Inside a prosthetic thumb a motor-driven screw pulls the thumb shut. We need the frame that holds this drive and hinges on the hand; 50 a year.

Datum: the hinge axis; "out" is toward the thumb's tip, "up" toward the pull rod. The hinge is a steel blade 6.4 mm wide on a 4 mm pin, 14 mm long, which must not turn in your part. As the thumb turns, the blade reaches 5.9 mm out, and 7.9 mm out where it is more than 4.6 mm up.

The screw's axis is 2 mm down. Its 3 mm journal and an 8 mm thrust bearing push toward the hinge with 295 N, at 9 mm out. A 3 mm rail, 8.1 mm down, starts 7.5 mm out. On both runs a slider 8 mm wide, between 14 and 31 mm out, with a 4.6 mm tail round the rail that reaches 38.5 mm out; its rod works 5.5 mm up. An end plate closes the frame 41 mm out, with screws 5.1 mm to each side, 9.2 mm down. On its inside are the heads of two motor screws, 4.5 mm to each side, 2 mm down, 3.2 mm wide and 1.3 mm high.

The thumb's shell leaves 15.4 mm of width, from 11.5 mm down to 9.2 up; from 5.2 up it narrows to 11 mm at the top. One side screw enters your part from the left, seen from the hinge with the rod up, 28 mm out, 9.2 mm down.

The frame is a deep channel with a fork, bores and screw points in several directions. At 50 a year it is printed in PA12, and the holes that must line up are reamed in one jig: hinge, journal and rail seat.

The channel is 8.6 mm wide for the 8 mm slider and open at the top for the rod. Outside it is 15 mm, which slides into the shell with 0.2 mm a side.

The screw's pull ends on a wall 2.4 mm thick behind the thrust bearing. On the 8 mm ring round the journal's hole, 295 N is about 7 MPa, which nylon can carry.

The fork is 7 mm wide inside, 0.3 mm a side on the blade, and its bosses are 4 mm thick. The 14 mm hinge pin reaches 3.5 mm into each and presses on them with 295 / (2 x 4 x 3.5) = 10.5 MPa, which nylon can carry too. Their 3.96 mm holes grip the pin, so it turns in the steel blade and not in the nylon.

A 1.6 mm hole behind the rail's seat lets the rail be driven out.

The part in build123d (millimetres):

```python
"""Thumb housing. The origin is on the hinge axis; out is -X and up is +Z. THUMB_SCREW counts out and down as positive, and PALM_FRONT counts out as positive."""

import math
from build123d import *

def toward(radius, angle):
    return radius * math.cos(math.radians(angle)), radius * math.sin(math.radians(angle))


def both(width):
    return -width / 2, width / 2


GAP = 0.3  # a side, to the blade and the slider's tail; also the chamfer of the hinge holes
PRESS = 0.04
RUN = 0.05
PILOT = 1.75  # for a thread-forming 2.2 screw
LEAD_IN = 0.4  # default of lead_in, not used in this part
PALM_FRONT = 8.5  # from here to the hinge the frame is cut down to NECK_Z
HOUSING_W, HOUSING_Z, HOUSING_FRONT, HOUSING_END = 15, (-11.5, 9), -6.6, -42.5
CHANNEL_W = 8.6
CHANNEL_END = -13.7
NECK_Z = 2.6
SILL_Y = 5.1
RAIL_D = 3
RAIL_Z = -8.1
RAIL_SEAT = 6.1
SCREW_Z = -2
JOURNAL_D = 3
THRUST_X = -9
PLATE_T, PLATE_SCREW_Z = 1.5, -9.2
N20_APART = 9
TAIL_D = 4.6
KNUCKLE_D = 4
BLADE_W = 6.4
THUMB_SCREW = (28, -12.4, 9.2)
CUT = Mode.SUBTRACT
STANDING = (Align.CENTER, Align.CENTER, Align.MIN)
FAR = 300


def block(x, y, z, mode=Mode.ADD):
    """A box between two values on each axis."""
    with Locations(Vector(*(sum(span) / 2 for span in (x, y, z)))):
        Box(*(abs(span[1] - span[0]) for span in (x, y, z)), mode=mode)


def boss(d, a, b, mode=Mode.ADD):
    """A cylinder from point a to point b."""
    way = Vector(b) - Vector(a)
    with Locations(Plane(a, z_dir=way)):
        Cylinder(d / 2, way.length, align=STANDING, mode=mode)


def bore(d, a, b):
    boss(d, a, b, CUT)


def drilled(d, at, way, depth):
    """A blind hole that ends in the drill's point."""
    with BuildSketch(Plane(at, z_dir=Plane(at, z_dir=way).x_dir, x_dir=way)) as half:
        Polygon((0, 0), (depth + 0.3 * d, 0), (depth, d / 2), (0, d / 2), align=None)
    revolve(half.sketch, Axis(at, way), mode=CUT)


def polygon(points):
    """A face through corners (u, v) or (u, v, radius)."""
    face = Face(Wire.make_polygon([p[:2] for p in points]))
    for u, v, r in (p for p in points if len(p) == 3):
        face = face.fillet_2d(r, [face.vertices().sort_by_distance((u, v, 0))[0]])
    return face if face.normal_at().Z > 0 else -face


def bar(a, ra, b, rb):
    """Two discs and the straight flanks between them."""
    a, b = Vector(a), Vector(b)
    angle, flank = math.degrees(math.atan2(b.Y - a.Y, b.X - a.X)), math.degrees(math.acos((ra - rb) / (b - a).length))
    on_a, on_b = ([c + Vector(toward(r, angle + k)) for k in turns] for c, r, turns in ((a, ra, (flank, 180, -flank)), (b, rb, (-flank, 0, flank))))
    return Face(Wire([Edge.make_three_point_arc(*on_a), Edge.make_line(on_a[2], on_b[0]), Edge.make_three_point_arc(*on_b), Edge.make_line(on_b[2], on_a[0])]))


def across(face, y, mode=Mode.ADD):
    """Extrudes a side view (x, z) between two values of y."""
    extrude(Plane.XZ.offset(-max(y)) * face, abs(y[1] - y[0]), dir=(0, -1, 0), mode=mode)


def along(face, x, mode=Mode.ADD):
    """Extrudes an end view (y, z) between two values of x."""
    extrude(Plane.YZ.offset(min(x)) * face, abs(x[1] - x[0]), dir=(1, 0, 0), mode=mode)


def lead_in(d, at, way, size=LEAD_IN):
    """Chamfers the mouth of a hole that starts at that point and runs along way."""
    with Locations(Plane(at, z_dir=way).offset(-size)):
        Cone(d / 2 + 2 * size, d / 2 - size, 3 * size, align=STANDING, mode=CUT)


def pin_hole(d, at, width=FAR, mouth=0.0):
    """A hole along Y through the point (x, z). mouth: the lead-in at each face of a piece of that width."""
    reach = width / 2 + mouth
    bore(d, (at[0], -reach, at[1]), (at[0], reach, at[1]))
    for side in (-1, 1) if mouth else ():
        lead_in(d, (at[0], side * width / 2, at[1]), (0, -side, 0), mouth)


def housing_section(play=0.0):
    """The end view of a drive housing; it stands on its floor."""
    side, top = HOUSING_W / 2 + play, HOUSING_Z[1] + play
    return polygon([(-side, HOUSING_Z[0]), (side, HOUSING_Z[0]), (side, top - 4), (side - 2.2, top), (2.2 - side, top), (-side, top - 4)])


def housing_body():
    """The channel in which the slider runs, with the seat of the thrust bearing."""
    plate = HOUSING_END + PLATE_T
    along(housing_section(), (plate, HOUSING_FRONT))
    along(bar((0, SCREW_Z), CHANNEL_W / 2, (0, RAIL_Z), TAIL_D / 2 + GAP), (plate, CHANNEL_END), CUT)
    bore(CHANNEL_W, (CHANNEL_END, 0, SCREW_Z), (THRUST_X, 0, SCREW_Z))
    block((plate, THRUST_X), both(CHANNEL_W), (SCREW_Z, 20), CUT)
    block((plate, THRUST_X), both(2), (RAIL_Z, SCREW_Z), CUT)
    block((-PALM_FRONT, 0), both(FAR), (NECK_Z, 20), CUT)
    block((THRUST_X, 0), both(CHANNEL_W), (NECK_Z, 20), CUT)
    block((plate, plate + 1.8), both(N20_APART + 3.6), (SCREW_Z - 2, SCREW_Z + 2), CUT)  # heads of the motor's screws
    for y in both(2 * SILL_Y):
        bore(PILOT, (plate, y, PLATE_SCREW_Z), (plate + 6, y, PLATE_SCREW_Z))


def front_seats(end):
    """The holes for the rail and for the lead screw's journal."""
    drilled(RAIL_D - PRESS, (CHANNEL_END, 0, RAIL_Z), (1, 0, 0), RAIL_SEAT)
    bore(JOURNAL_D + RUN, (THRUST_X, 0, SCREW_Z), (end, 0, SCREW_Z))


with BuildPart() as housing:
    housing_body()
    for side in (-1, 1):
        across(bar((0, 0), 5, (-10, SCREW_Z), 4.5), (side * (CHANNEL_W / 2), side * HOUSING_W / 2))
        boss(9, (0, side * (BLADE_W / 2 + GAP), 0), (0, side * HOUSING_W / 2, 0))
    bore(PILOT, (-THUMB_SCREW[0], -HOUSING_W, -THUMB_SCREW[2]), (-THUMB_SCREW[0], 0, -THUMB_SCREW[2]))
    bore(1.6, (THRUST_X, 0, RAIL_Z), (HOUSING_FRONT, 0, RAIL_Z))  # lets the rail be driven out
    front_seats(HOUSING_FRONT)
    pin_hole(KNUCKLE_D - PRESS, (0, 0), HOUSING_W, GAP)

result = housing.part
```
